The core of a servo motor's rotor is 80 mm long and carries the magnets' flux and torque. Design the piece it is stacked from.

The shaft's seat is 20.02 mm in diameter. Two keys, 6 mm wide, lie opposite each other, with their tops 11.51 mm from the axis. Round the core stand four rings of four magnets. Each magnet is 20 mm long and spans 75°, with its inner face at radius 15.05 and its outer at 17.65. Against cogging the rings are turned about the keys' line by -5.6, -1.9, 1.9 and 5.6°. The magnets are glued and need a definite place while the glue sets.

Peak torque is 7.7 Nm and top speed 6,000 rpm. We want one shape for the whole core: 160 in each motor, 800,000 a year.

One shape has to serve four angles. The sheet therefore has two pairs of key notches, about 90° apart: one pair 1.875° off the poles' middles, the other 5.625° off. Turning the sheet over reverses the sign, so two pairs give all four rings.

The notches lie under the middles of the poles, where the core carries least flux. They reach radius 11.66, which clears the keys by 0.15 mm and leaves at least 2.9 mm to the rim.

The disc is 30 mm across. Four ribs, 3.8 mm wide and 0.8 mm high, stand in the 3.9 mm gaps between the magnets and place them. The bore is 20.08 mm, which leaves a thin film for bonding on the seat.

M400-50A in 0.5 mm carries the flux. At 800,000 a year a compound die cuts bore, notches and outline in one stroke, so they stay true to each other.

The part in OpenSCAD (millimetres):

```openscad
// Rotor sheet. Ribs hold the magnets in their places; the notches lie under the poles' middles, where the core carries least flux.

$fn = 192;

SHEET_T = 0.5;
SLOTS = 24;
POLES = 4;
SLOT_PITCH = 360 / SLOTS;
HOT_PRESS = 0.02;  // the shaft's seat is this much over 20, to keep the brass plates pressed on it at both ends of the core tight when hot
CORE_D = 30;
CORE_SEAT_D = 20 + HOT_PRESS;
CORE_PLAY = 0.06;
MAGNET_RINGS = 4;
MAGNET_RIB_W = 3.8;
MAGNET_RIB_H = 0.8;
MAGNET_SKEWS = [for (k = [0 : MAGNET_RINGS - 1]) (k - (MAGNET_RINGS - 1) / 2) * SLOT_PITCH / MAGNET_RINGS];
CORE_KEY = [6, 4, 70, 2.5];
KEY_ROOM = 0.15;
CORE_KEY_Y = CORE_SEAT_D / 2 - CORE_KEY[3];
CORE_NOTCH_W = CORE_KEY[0] + CORE_PLAY;
CORE_NOTCH_R = CORE_KEY_Y + CORE_KEY[1] + KEY_ROOM;
PACKET_TURNS = [for (k = [0 : MAGNET_RINGS - 1]) MAGNET_SKEWS[k] - (k == 1 || k == 2 ? 90 : 0)];
CORE_NOTCH_ANGLES = [for (k = [0, 1], side = [90, 270]) side - PACKET_TURNS[k]];
MAGNET_RIB_ANGLES = [for (k = [0 : POLES - 1]) 360 / POLES * (k + 0.5)];

module outward(length, width, angle) {
    rotate(angle)
        translate([0, -width / 2])
            square([length, width]);
}

module sheet() {
    linear_extrude(height = SHEET_T)
        difference() {
            union() {
                circle(d = CORE_D);
                for (angle = MAGNET_RIB_ANGLES)
                    outward(CORE_D / 2 + MAGNET_RIB_H, MAGNET_RIB_W, angle);
            }
            circle(d = CORE_SEAT_D + CORE_PLAY);
            for (angle = CORE_NOTCH_ANGLES)
                outward(CORE_NOTCH_R, CORE_NOTCH_W, angle);
        }
}

sheet();
```
